- Job: one of six short legs that hold up the loading floor of a laser cell.
- Above it: a steel side rail, 140 mm wide, with its underside 119 mm above the hall floor.
- Below it: a steel foot tab, 150 mm wide and 16 mm thick, with its top 30 mm above the floor. A 20 mm drain hole in the tab lies under the leg's middle.
- The levelling screw stands in the tab, 135 mm outboard of the leg's middle.
- Load: 4 kN down, which the offset screw turns into 0.54 kN m of bending.
- Indoors, with dust, oil and wet cleaning.
- 180 a year.

The leg fills the 89 mm between tab and rail, and has to pass on bending as well as weight. I saw it from 140 x 140 x 5 mm square tube in S235, which welds to both neighbours.

The tube is as wide as the rail, so its side walls stand under the rail's side walls and not under the thin middle of its face. On the tab it leaves a 5 mm ledge at each side for the weld. Bending stress is only 0.54 kN m / 113 cm³, about 5 MPa, so width and welding set the section, not strength.

Both ends are cut square and left open. Water that gets in runs out by the tab's drain hole. There is nothing to drill, and one saw stop gives every leg the same length.

The part in build123d (millimetres):

```python
"""Platform leg. It stands along z; z = 0 is the middle of its length, 74.5 mm above the hall floor."""

from build123d import *

EDGE_BREAK = 0.25  # on cut edges that a hand can meet, where the piece is too large to tumble
DECK_TOP = 205
DECK = 6
SIDE_RAIL = (140, 80, 4)
LEG_TUBE = (140, 140, 5)
RAIL_LEVEL = DECK_TOP - DECK - SIDE_RAIL[1] / 2
TAB = (245, 150, 16)
TAB_LIFT = 14
LEG_LENGTH = RAIL_LEVEL - SIDE_RAIL[1] / 2 - TAB_LIFT - TAB[2]


def break_edges(cut):
    """Chamfers the level ones among these edges: round a plate's two faces or a tube's ends."""
    chamfer(cut.filter_by(Plane.XY), EDGE_BREAK)


section = LEG_TUBE
length = LEG_LENGTH
dressed = False

width, height, wall = section
with BuildPart() as tube:
    with BuildSketch():
        RectangleRounded(width, height, 2 * wall)
        RectangleRounded(width - 2 * wall, height - 2 * wall, wall, mode=Mode.SUBTRACT)
    extrude(amount=length / 2, both=True)
    if dressed:
        break_edges(tube.edges())

result = tube.part
```
